This is the brick-look tub under a singing bird cage toy. Datum: toy axis at the table; x right, y back, angles from x, mm.

- Deck: 106 disc, z 31.2 to 33, with three posts ending at z 23.5 on radius 45, at -30°, 90° and 210°; 2.3 × 8 screws from below. Edge notch 1.9 wide at 60°.
- Cage: four tabs, inner face at radius 50.5, down to z 27, at 50° and every 90°. They must not spring inward.
- Three AA cells along x, 15.6 apart, middle one at y 12, z 17.2; contact backs 56.6 apart.
- Door from below: two rear tongues, 16 wide, at x ±15; screw at (0, -15.8).
- Board underside z 27.6, holes (-17, 4.2), (13, 19.8).
- Speaker 27 at (15, -31); sensor 20 at (-17, -30); switch ears (40, 2.5), (40, 17.5), undersides z 14.4; its knob, 3 square, reaches down through the floor to z 6.4 and slides 3 along y, about (40, 10).

Dry rooms; 222 g toy dropped 850 mm. 200,000 a year.

Many parts fasten here, so one moulding should carry all their seats. I use ABS with a 1.8 mm floor, moulded with a straight pull.

The brick courses step in by 0.7 mm each toward the floor and their joints are 0.45 mm deep, so the pattern leaves the mould without slides. Three arched feet lift the floor 8 mm, which lets the speaker sound downward through its holes.

The battery box rises from the floor with 1.6 mm walls. Lips at its ends take the edges of the contacts, slots in its roof pass their tags, and two windows at the rear admit the door's tongues. The board stands on bosses on the box.

A rib rises behind each cage tab with 0.1 mm of play, so the tab can't bend inward. Screw wells from below meet the deck's posts at z 23.5, and a tapered key in the wall, 1.4 mm wide at the top, sets the deck's angle. Speaker and sensor drop into ring seats 0.3 mm larger than they are.

The model, in CadQuery:

```python
"""Base. Each BEARING counts from the front (-y) toward the right; all other angles count from x."""

import math
import cadquery as cq

WALL = 1.8  # base and deck
DRAFT = 1.0
RIB_DRAFT = 0.6
LEAN = math.tan(math.radians(DRAFT))
FLOOR_Z = 8
FLOOR_TOP = FLOOR_Z + WALL
RIM_Z = 32.9
COURSES = [(54.5, RIM_Z, 24.5), (53.8, 24.5, 16.4), (53.1, 16.4, FLOOR_Z)]  # radius, top, bottom: a plain band and two brick courses
TUB_R = (51.1, 53.2)  # inside, at floor and rim
BRICKS, JOINT_W, JOINT_DEPTH = 20, 0.9, 0.45
FEET, FOOT_BEARING = 3, 8  # evenly spaced
FOOT_R = 52.4
APRON_W, APRON_Z, TOE_W = 36, 2.6, 6.2
POSTS, POST_R, POST_BEARING, POST_Z = 3, 45, 60, 23.5  # case screws
KEY_BEARING, KEY_W = 150, 1.4  # clocks the deck
CELL_PITCH = 15.6
CELL_Z = 17.2
BAY_Y, BAY_L, BAY_W, BAY_TOP, BAY_WALL = 12, 57, 46.6, 24.6, 1.6
BOX_TOP = BAY_TOP + BAY_WALL
EAR_W = 8
EAR_GUSSET = 3.5
NAIL_GAP = 1
DOOR_SCREW = (0, BAY_Y - BAY_W / 2 - 4.5)
TONGUE_X = 15
TONGUE_W = 16
TONGUE_T = 2
WINDOW_DEPTH = BAY_WALL + 0.3
CONTACT_W = 11
CONTACT_X = BAY_L / 2 - 0.2  # back of the plates
LIP_T, LIP_GAP, LIP_OVER, CONTACT_PLAY = 0.9, 0.95, 1.2, 0.35
TAG_W = 3.4
SPEAKER_AT, SPEAKER_D, SEAT_Z = (15, -31), 27, 11.3
SENSOR_AT, SENSOR_D = (-17, -30), 20
GRILLE_D, GRILLE_PITCH = 2, 4.5
SWITCH_AT, SWITCH_Z, SWITCH_EARS, SWITCH_TRAVEL, KNOB_W = (40, 10), 14.4, 15, 3, 3
BOARD_Z = 27.6
BOARD_HOLES = [(-17, -CELL_PITCH / 2), (13, CELL_PITCH / 2)]
CLEAR_D = 2.6
BOSS_D = 4.8
SHORT_PILOT_D = 1.55
SHORT_BOSS_D = 4.4
DOOR_SCREW_L = 8
DOOR_PILOT_D = 2.05
DECK_Z = 33
DECK_UNDER = DECK_Z - WALL
CAGE_TURN = 50
CAGE_R = 50.5
TABS = 4
TAB_L = 6
LOCK_PLAY, LOCK_W, LOCK_T = 0.1, 5, 1  # a rib of the base behind each tab


def toward(origin, along, across, angle):
    """The point that lies along and across a line from origin at that angle."""
    c, s = math.cos(math.radians(angle)), math.sin(math.radians(angle))
    return origin[0] + along * c - across * s, origin[1] + along * s + across * c


def bearing(radius, angle):
    return toward((0, 0), radius, 0, angle - 90)


def spin(profile, at=(0, 0)):
    """Revolves a profile of (radius, z) about the upright through at."""
    return cq.Workplane("XZ", origin=(*at, 0)).polyline(profile).close().revolve(360, (0, 0, 0), (0, 1, 0))


def boss(at, d, z_tip, z_root, draft=DRAFT):
    """A drafted upright boss or core pin, d across at its tip."""
    root = d / 2 + abs(z_root - z_tip) * math.tan(math.radians(draft))
    return spin([(0, z_tip), (d / 2, z_tip), (root, z_root), (0, z_root)], at)


def block(at, length, width, z_root, z_tip, draft=DRAFT):
    """A drafted upright block, length by width at its root."""
    body = cq.Workplane("XY").rect(length, width).extrude(abs(z_tip - z_root), taper=draft)
    if z_tip < z_root:
        body = body.mirror("XY")
    return body.translate((*at, z_root))


def around(body, count, start):
    """Evenly spaced copies of a body about the z axis, the first turned by start."""
    turns = [cq.Location((0, 0, 0), (0, 0, 1), start + k * 360 / count) for k in range(count)]
    return cq.Compound.makeCompound([body.val().moved(turn) for turn in turns])


POST_SPOTS = [bearing(POST_R, POST_BEARING + k * 360 / POSTS) for k in range(POSTS)]
BOARD_SPOTS = [(x, BAY_Y + y) for x, y in BOARD_HOLES]
SWITCH_SPOTS = [(SWITCH_AT[0], SWITCH_AT[1] + way * SWITCH_EARS / 2) for way in (-1, 1)]
GRILLE = [(0, 0)] + [toward((0, 0), ring * GRILLE_PITCH, 0, k * 60 / ring) for ring in (1, 2) for k in range(6 * ring)]


def make_foot():
    """An arched apron that continues the lowest brick course, with a toe; it stands at the front."""
    apron = (
        cq.Workplane("XZ")
        .moveTo(-APRON_W / 2, FLOOR_Z)
        .lineTo(APRON_W / 2, FLOOR_Z)
        .radiusArc((TOE_W / 2, APRON_Z), APRON_W)
        .lineTo(TOE_W / 2 - 0.2, 0)
        .lineTo(0.2 - TOE_W / 2, 0)
        .lineTo(-TOE_W / 2, APRON_Z)
        .radiusArc((-APRON_W / 2, FLOOR_Z), APRON_W)
        .close()
        .extrude(FOOT_R + 1)
    )
    return apron.intersect(spin([(FOOT_R, FLOOR_Z), (FOOT_R - FLOOR_Z * LEAN, 0), (FOOT_R - WALL, 0), (FOOT_R - WALL - FLOOR_Z * LEAN, FLOOR_Z)]))


def bay_plan():
    """Outline of the battery bay: at each end, lips that take the edges of a bridge and an end contact."""
    x, lip = BAY_L / 2, BAY_L / 2 - LIP_GAP - LIP_T
    half = []
    for low, high in ((-CELL_PITCH, -CELL_PITCH), (0, CELL_PITCH)):
        a, b = low - CONTACT_W / 2 - CONTACT_PLAY, high + CONTACT_W / 2 + CONTACT_PLAY
        half += [(lip, a + LIP_OVER), (x - LIP_GAP, a + LIP_OVER), (x - LIP_GAP, a), (x, a), (x, b), (x - LIP_GAP, b), (x - LIP_GAP, b - LIP_OVER), (lip, b - LIP_OVER)]
    half = [(lip, -BAY_W / 2), *half, (lip, BAY_W / 2)]
    return [(way * px, BAY_Y + way * py) for way in (1, -1) for px, py in half]


def door_recess():
    """The recess of the door, which leaves room for a fingernail at the ear."""
    floor = cq.Workplane("XY", origin=(0, 0, FLOOR_Z))
    x, y = EAR_W / 2, BAY_Y - BAY_W / 2
    door = floor.center(0, BAY_Y).rect(BAY_L, BAY_W).extrude(WALL)
    ear = floor.center(DOOR_SCREW[0], DOOR_SCREW[1] + (EAR_W - NAIL_GAP) / 2).slot2D(2 * EAR_W + NAIL_GAP, EAR_W, 90).extrude(WALL)
    gusset = floor.polyline([(-x, y - EAR_GUSSET), (x, y - EAR_GUSSET), (x + EAR_GUSSET, y), (-x - EAR_GUSSET, y)]).close().extrude(WALL)
    return door.union(ear).union(gusset)


def make_lock_rib():
    """Stands behind a tab of the cage once the base is screwed on, so that the barb can't leave the deck."""
    face, top, ledge, wall = CAGE_R - LOCK_PLAY, DECK_UNDER - 0.4, DECK_Z - TAB_L - 0.4, TUB_R[1]
    side = [(face - LOCK_W - 0.3, FLOOR_TOP), (wall - 1, FLOOR_TOP), (wall, ledge), (face + 0.05, ledge), (face, top - 1), (face - 0.7, top), (face - LOCK_W, top)]
    rib = cq.Workplane("XZ").polyline(side).close().extrude(LOCK_T, both=True)
    return rib.intersect(block((face, 0), 4 * LOCK_W, LOCK_T + 0.45, FLOOR_TOP, top, RIB_DRAFT))


box_l, box_w = BAY_L + 2 * BAY_WALL, BAY_W + 2 * BAY_WALL
tub_wall = cq.Solid.makeCone(TUB_R[0] + 1, TUB_R[1] + 0.5, RIM_Z - FLOOR_TOP, cq.Vector(0, 0, FLOOR_TOP), cq.Vector(0, 0, 1))

# tub: each course steps in, so the bricks leave the mould without slides
steps = [p for r, top, low in COURSES for p in ((r, top), (r - (top - low) * LEAN, low + JOINT_W), (r - 0.5, low))]
base = spin([(0, FLOOR_TOP), (TUB_R[0] - 1, FLOOR_TOP), (TUB_R[0], FLOOR_TOP + 1), (TUB_R[1] - 0.04, DECK_UNDER - 0.5), (TUB_R[1], RIM_Z), *steps, (0, FLOOR_Z)])
for k, (r, top, low) in enumerate(COURSES[1:]):
    floor = [(r - JOINT_DEPTH, top), (r + 1, top), (r + 1, low), (r - JOINT_DEPTH - (top - low) * LEAN, low)]
    joint = cq.Workplane("XZ").polyline(floor).close().extrude(JOINT_W / 2, both=True)
    base = base.cut(around(joint, BRICKS, FOOT_BEARING - 90 + (1 - k) * 180 / BRICKS))
base = base.union(around(make_foot(), FEET, FOOT_BEARING))
key = block((TUB_R[0] + 1.3, 0), 4, KEY_W + 0.5, FLOOR_TOP, RIM_Z, RIB_DRAFT).intersect(cq.Workplane(obj=tub_wall))
base = base.union(key.rotate((0, 0, 0), (0, 0, 1), KEY_BEARING - 90))
base = base.union(around(make_lock_rib(), TABS, CAGE_TURN))

# battery box
base = (
    base.union(block((0, BAY_Y), box_l, box_w, FLOOR_TOP, BOX_TOP, RIB_DRAFT))
    .union(boss((DOOR_SCREW[0], DOOR_SCREW[1] - NAIL_GAP), EAR_W + 2 * BAY_WALL, FLOOR_TOP + BAY_WALL, FLOOR_TOP))
    .union(block((DOOR_SCREW[0], DOOR_SCREW[1] + 2.5), EAR_W + 2 * EAR_GUSSET + 2 * BAY_WALL, 6, FLOOR_TOP, FLOOR_TOP + BAY_WALL))
    .union(boss(DOOR_SCREW, BOSS_D + 0.6, FLOOR_Z + DOOR_SCREW_L + 2.2, FLOOR_TOP))
    .union(block((DOOR_SCREW[0], DOOR_SCREW[1] + 2), BOSS_D - 0.2, 4, FLOOR_TOP, FLOOR_Z + DOOR_SCREW_L + 2.2))
    .cut(door_recess())
    .cut(cq.Workplane("XY", origin=(0, 0, FLOOR_TOP)).polyline(bay_plan()).close().extrude(BAY_TOP - FLOOR_TOP, taper=RIB_DRAFT))
    .cut(boss(DOOR_SCREW, DOOR_PILOT_D, FLOOR_Z + DOOR_SCREW_L + 0.8, FLOOR_TOP, RIB_DRAFT))
)
for way in (-1, 1):
    base = base.union(block((0, BAY_Y + way * CELL_PITCH / 2), 18, 1.5, BAY_TOP, CELL_Z + 1.8, RIB_DRAFT))
    for row in (-1, 0.5):
        base = base.cut(block((way * (CONTACT_X - 0.5), BAY_Y + way * row * CELL_PITCH), 1.06, TAG_W + 0.6, BAY_TOP, BOX_TOP, RIB_DRAFT))
# openings in the rear wall of the bay, through which the door's tongues reach over the floor
for way in (-1, 1):
    mouth = (way * TONGUE_X, BAY_Y + BAY_W / 2 + (WINDOW_DEPTH - 1.3) / 2)
    base = base.cut(block(mouth, TONGUE_W + 1.1, WINDOW_DEPTH + 1.3, FLOOR_Z, FLOOR_TOP + TONGUE_T + 0.8, 3))

# bosses of board, switch and case screws
for at in BOARD_SPOTS:
    base = base.union(boss(at, SHORT_BOSS_D, BOARD_Z, BOX_TOP))
    base = base.union(boss(at, SHORT_BOSS_D - 0.4, BOARD_Z - 5.6, BAY_TOP))
    base = base.cut(boss(at, SHORT_PILOT_D, BOARD_Z - 4.7, BOARD_Z, RIB_DRAFT))
for at in SWITCH_SPOTS:
    base = base.union(boss(at, SHORT_BOSS_D, SWITCH_Z, FLOOR_TOP))
    base = base.cut(boss(at, SHORT_PILOT_D, SWITCH_Z - 5.3, SWITCH_Z, RIB_DRAFT))
base = base.cut(block(SWITCH_AT, KNOB_W + 0.8, KNOB_W + SWITCH_TRAVEL + 0.8, FLOOR_Z, FLOOR_TOP))
for at in POST_SPOTS:
    base = base.union(boss(at, 7.8, POST_Z, FLOOR_TOP))
    base = base.cut(boss(at, 5.2, POST_Z - 1.5, FLOOR_Z))
    base = base.cut(boss(at, CLEAR_D + 0.1, POST_Z, POST_Z - 1.5))

# ring seats and sound holes of speaker and sensor
for at, d, top, holes in ((SPEAKER_AT, SPEAKER_D, SEAT_Z + 2.5, GRILLE), (SENSOR_AT, SENSOR_D, SEAT_Z + 1.2, GRILLE[:7])):
    r = d / 2 + 0.15
    base = base.union(spin([(r - 1.3, FLOOR_TOP), (r - 1.2, SEAT_Z), (r, SEAT_Z), (r + 0.05, top), (r + 1.1, top), (r + 1.2, FLOOR_TOP)], at))
    base = base.cut(cq.Workplane("XY", origin=(*at, FLOOR_Z)).pushPoints(holes).circle(GRILLE_D / 2).extrude(WALL, taper=DRAFT))

result = base
```
